When a turbo pump has been switched off, the user lets air back in slowly through a small port in its side. This part closes that port and opens it by hand.

- Port: M5 x 0.5 thread, 5 mm deep, in a 304L housing.
- Seal: a 6 x 1.5 mm O-ring in a recess round the thread, 9.2 mm across and 1.1 mm deep. The flat face round it is 15 mm across.
- Shut, it must hold high vacuum, and the O-ring must not be crushed.
- Opened, it must let air in gradually, before it has left the thread.
- Worked with fingers, without tools, and it must not work loose by itself.
- The flange above may be baked at 120 °C.
- 500 a year.

This is a finger screw whose head does the sealing. I turn it from 303 stainless, which cuts cleanly and is less apt to gall in a 304L thread than 304L itself, and passivate it.

The underside of the head is 12 mm across. It covers the 9.2 mm recess and lands on 1.4 mm of metal all round, so the recess sets the O-ring's squeeze. The ring is squeezed by about 0.4 mm. At 0.5 mm a turn it lets go after some three quarters of a turn, and its friction steadies the screw until then.

Air then needs a way past the thread. A flat 2.1 mm from the axis cuts just below the thread's root along its whole length, and meets a 4.2 mm relief under the head. That makes a narrow passage while the thread still holds the screw.

Above, the head widens to 14 mm and stands 13 mm high, enough for two fingers.

The part in OpenSCAD (millimetres):

```openscad
// Vent screw.

$fn = 96;

eps = 0.01;

flat_x = 2.1;  // distance of the flat from the axis

// Revolves a half section given as [diameter, z].
module turned(points) {
    rotate_extrude()
        polygon([for (p = points) [p[0] / 2, p[1]]]);
}

difference() {
    turned([
        [0, -5], [4.4, -5], [5, -4.7], [5, -1.1], [4.2, -1.1], [4.2, 0],
        [12, 0], [12, 2], [14, 3], [14, 12], [12, 13], [0, 13]
    ]);

    // air passes along this flat
    translate([flat_x, -2.5, -5 - eps])
        cube([2, 5, 4 + eps]);
}
```
